In a panelboard, three live bars pass through a barrier to the feeder lugs. It goes on from the front, after the bars.

- Datum: midway between two M6 fixings, 410 mm apart, on the mounting face. x runs right, heights away from the wall.
- Bars: 8 mm thick, left faces at x = -78.55, 4 and 86.55, from 12 to 77.5 mm high.
- Live lugs begin 4.7 mm beyond the face and reach x = 143. Insulate them from an earthed rail end 23 mm away.
- Inward, a tray's lined wall stands 24 mm away, from x = -154 to 216, rising from 90 mm. Close this gap to a 12.5 mm probe.
- A shroud's 2 mm tabs enter at x = -96 and 149, from 3 to 19 mm high. Its walls cross above at 101 mm.
- Steel posts: x = ±230.
- Let warm air out.
- 1,000 a year.

With live lugs 4.7 mm from the mounting face, the barrier has to be thin and an insulator. Vulcanised fibre of 1.5 mm leaves 3.2 mm, and stands between lug and rail. It is cut on a steel-rule die, and one flap is folded over a form.

Three slots, 12 mm wide, give each bar 2 mm at the sides and top. They are open at the bottom, so the barrier slides down over bars that are already clamped.

The flap reaches 21 mm inward and stops 3 mm from the tray's lining, too little for the probe. Its top lies 1 mm under the shroud.

Two slots of 4 x 18 mm take the shroud's tabs with 1 mm of play all round. The 20 vents, 9.5 mm across, all lie more than 143 mm from the middle, so none opens onto a lug. The sheet is 444 mm wide, 8 mm clear of each post.

CAD program (build123d, mm):

```python
"""Top barrier. Origin: the datum. Heights of its edges, vents and neighbours are listed from 35 mm below it; level takes that off."""

from itertools import pairwise
from build123d import *

CLEARANCE = {4: 4.5, 5: 5.5, 6: 6.6, 8: 9, 10: 10.5}  # ISO 273 holes, by screw
FRAME_THREAD = 6
BEND_R = 2
CROSS_TOP = 21
EAR_SCREW_Z = 14
RAIL_X = 143
BARRIER_W, BARRIER_TOP, BARRIER_T, BARRIER_SCREW_X = 444, 130, 1.5, 205
BAR_PLAY = 2  # where the bars pass the top barrier
VENT_HOLE, VENT_HOLE_PITCH, VENT_HOLE_COUNT, VENT_HOLE_ROWS = 9.5, 25.4, 16, (58, 72, 86, 100, 114)
BAR_T, BAR_H, BAR_LOW = 8, 80, 32.5  # BAR_LOW is the lower edge further in; it steps up by 14.5 before the barrier
BAR_TOP = BAR_LOW + BAR_H
BAR_PITCH = 82.55
STRAP_T = 4
BAR_FACES = [STRAP_T + BAR_PITCH * i for i in (-1, 0, 1)]  # left faces of the three bars
SHROUD_T = 2
SHROUD_X = (-96, 149)
SHROUD_PLAY = 1
SHROUD_TAB_Z = (38, 54)
FLAP_L, FLAP_TOP = 21, 135  # folded out of the top barrier, over the bars between it and the tray
TRAY_WALL_X = (-154, 216)


def spaced(count, pitch):
    """Evenly spaced places about 0."""
    return [pitch * (i - (count - 1) / 2) for i in range(count)]


def fold(plane, line, t, r=BEND_R):
    """Section of a folded sheet: line is its middle, t its thickness, r the inside radius."""
    points = [Vector(p) for p in line]
    ways = [(b - a).normalized() for a, b in pairwise(points)]
    normals = [Vector(-w.Y, w.X) for w in ways]
    mitres = [normals[0], *((m + n) / (1 + m.dot(n)) for m, n in pairwise(normals)), normals[-1]]
    turns = [a.cross(b).Z for a, b in pairwise(ways)]
    faces = {side: [p + m * (side * t / 2) for p, m in zip(points, mitres)] for side in (1, -1)}
    with BuildSketch(plane) as section:
        with BuildLine():
            Polyline(*faces[-1], *reversed(faces[1]), close=True)
        make_face()
        for side, knees in faces.items():
            for knee, turn in zip(knees[1:], turns):
                fillet(section.vertices().sort_by_distance(knee)[0], r if side * turn > 0 else r + t)
    return section.sketch


def spots(plane, places, d):
    """Circles of diameter d at places on plane."""
    with BuildSketch(plane) as circles:
        with Locations(*places):
            Circle(d / 2)
    return circles.sketch


def patch(plane, u, v):
    """The rectangle from u[0] to u[1] and v[0] to v[1] on plane."""
    with BuildSketch(plane) as area:
        with Locations((sum(u) / 2, sum(v) / 2)):
            Rectangle(abs(u[1] - u[0]), abs(v[1] - v[0]))
    return area.sketch


def end_barrier(keep_clear):
    """Origin: between its screws. No vent lies within keep_clear of the middle."""
    level = CROSS_TOP + EAR_SCREW_Z
    vents = [(x, z - level) for n, z in enumerate(VENT_HOLE_ROWS) for x in spaced(VENT_HOLE_COUNT - n % 2, VENT_HOLE_PITCH)]
    with BuildPart() as barrier:
        extrude(patch(Plane.XZ, (-BARRIER_W / 2, BARRIER_W / 2), (-EAR_SCREW_Z, BARRIER_TOP - level)), -BARRIER_T)
        extrude(spots(Plane.XZ, [v for v in vents if abs(v[0]) >= keep_clear], VENT_HOLE), -BARRIER_T, mode=Mode.SUBTRACT)
        extrude(spots(Plane.XZ, [(-BARRIER_SCREW_X, 0), (BARRIER_SCREW_X, 0)], CLEARANCE[FRAME_THREAD]), -BARRIER_T, mode=Mode.SUBTRACT)
    return barrier.part


level, t, (left, right) = CROSS_TOP + EAR_SCREW_Z, BARRIER_T / 2, TRAY_WALL_X
room, (low, high) = SHROUD_T / 2 + SHROUD_PLAY, SHROUD_TAB_Z
with BuildPart() as barrier:
    add(end_barrier(RAIL_X))
    flap = [(t, BARRIER_TOP - level), (t, FLAP_TOP - level - t), (-FLAP_L, FLAP_TOP - level - t)]
    extrude(fold(Plane.YZ.offset((left + right) / 2), flap, BARRIER_T), (right - left) / 2, both=True)
    for x in SHROUD_X:  # for the shroud's tabs
        slot = patch(Plane.XZ, (x - room, x + room), (low - SHROUD_PLAY - level, high + SHROUD_PLAY - level))
        extrude(slot, -BARRIER_T, mode=Mode.SUBTRACT)
    for x in BAR_FACES:  # the bars pass on to the main lugs
        slot = patch(Plane.XZ, (x - BAR_PLAY, x + BAR_T + BAR_PLAY), (-EAR_SCREW_Z, BAR_TOP + BAR_PLAY - level))
        extrude(slot, -BARRIER_T, mode=Mode.SUBTRACT)

result = barrier.part
```
